- Carries a small linear actuator that slides the sleeve of a water nozzle.
- Datum: the nozzle's axis, and the joint between water pipe and nozzle.
- The pipe ends in an M85 x 2 male thread ahead of a collar 98 mm across. The nozzle body, 104 mm across, screws on toward that collar and must stop 6 mm short of it: the 3 mm gasket at the pipe's end is then squeezed by 0.6 mm.
- The actuator lies parallel to the nozzle, 88 mm below its axis. Its rear end has two M5 threads, 24 mm apart, side by side.
- It pushes and pulls along the axis with 400 N, and 500 N at most.
- Constant spray, some heat, and vibration from the jet.
- 30 a year.

The joint already clamps hard, so a flat plate held in it needs no fastening of its own. I cut it on the laser from 6 mm 6061-T6 and anodise it against the spray.

A ring 108 mm across goes over the thread with an 85.6 mm bore, 0.6 mm loose. It can be turned until the tab hangs straight down, and is then locked as the nozzle is tightened. The ring is a little larger than both neighbours, so they bear on it fully.

The tab is 42 mm wide and ends in a round about the actuator's axis. The actuator pulls 39 mm below the collar's edge, so the worst stress is 500 × 39 / (42 × 6² / 6) = 77 MPa. That is about a third of what the alloy bears before it yields, which leaves room for vibration. Two 5.5 mm holes take the M5 screws from behind.

The model, in CadQuery:

```python
"""Actuator bracket."""

import cadquery as cq

NIPPLE_THREAD = 85
BRACKET_T = 6
NOZZLE_D = 104
ACTUATOR_DROP = 88
ACTUATOR_SCREWS = 24
CLEAR = {3: 3.4, 4: 4.5, 5: 5.5, 6: 6.6, 8: 9, 10: 11, 12: 13.5, 20: 22}  # ISO 273
SIDES = (-1, 1)  # either side of the tab's middle
ACTUATOR_HOLES = [(j * ACTUATOR_SCREWS / 2, -ACTUATOR_DROP) for j in SIDES]
outer = NOZZLE_D + 4
bore = NIPPLE_THREAD + 0.6

result = (
    cq.Workplane("XY")
    .circle(outer / 2)
    .extrude(BRACKET_T)
    .pushPoints([(0, -ACTUATOR_DROP / 2)])
    .slot2D(ACTUATOR_DROP + 42, 42, 90)
    .extrude(BRACKET_T)
    .faces(">Z")
    .workplane(origin=(0, 0, 0))
    .hole(bore)
    .pushPoints(ACTUATOR_HOLES)
    .hole(CLEAR[5])
)
```
